Once a steel box has been slid over a busbar crossover, its open back has to be closed for good. Positions are in mm from the centre of the opening.

- Box: 255 long and 197 high outside, with 4 mm outside radii at its four corners as seen from the back.
- Box lips: along the top and bottom, 21 deep, with 4.9 holes at 0 and 110 either side, 87.5 up and down.
- Housing brackets: flat faces level with the lips, with 4.9 holes at 115 either side, 34 up and down.
- Box and brackets are made separately, so their holes may be some tenths out of line.
- The seat lies 63 behind the housing's centre. The housing is 130 wide, and the lid should not stand out beyond it.
- Up to 900 N on the box top can pass through one lip and this part into the brackets.
- IP55, indoors, earthed through its fixings.
- 400 a year.

A flat plate does this job: galvanised steel, laser cut and powder coated, with no folds. At 2 mm thick it finishes level with the 130 mm housing. Its outline is the box's own, 255 x 197 mm with 4 mm corners.

Ten closed-end rivets hold it, six in the lips and four in the brackets, so no hole leads inside. The lid's holes are 6 mm for 4.8 mm rivets. That gives 0.6 mm all round to match two separately made parts, and the 9.6 mm rivet heads still cover the holes. The lid is bedded on wet sealant, and the rivet seats are kept free of paint for the earth path.

If all 900 N comes down through one lip, three rivets take 300 N each. On 4.8 x 2 mm of sheet that is about 31 MPa. The four bracket rivets then carry 225 N each.

The part in FreeCAD (millimetres):

```python
"""Box lid."""

import FreeCAD as App
import Part
from FreeCAD import Vector

BOX_L, BOX_H = 255, 197
BOX_T = 2
LID_HOLE = 6
LID_RIVET_Z = 87.5
LID_RIVET_PITCH = 110
BRACKET_LEG = 25
SCREW_Z = 34
LID_RIVET_X = (BOX_L - BRACKET_LEG) / 2
BOTH = (1, -1)
LIP_RIVETS = [(i * LID_RIVET_PITCH, s * LID_RIVET_Z) for i in (-1, 0, 1) for s in BOTH]
LID_RIVETS = [(e * LID_RIVET_X, s * SCREW_Z) for e in BOTH for s in BOTH] + LIP_RIVETS

lid = Part.makeBox(BOX_L, BOX_H, BOX_T, Vector(-BOX_L / 2, -BOX_H / 2, 0))
corners = [e for e in lid.Edges if abs(e.Length - BOX_T) < 1e-6]
lid = lid.makeFillet(2 * BOX_T, corners)
holes = [Part.makeCylinder(LID_HOLE / 2, BOX_T + 2, Vector(x, y, -1)) for x, y in LID_RIVETS]
lid = lid.cut(holes)

result = lid
Part.show(result)
```
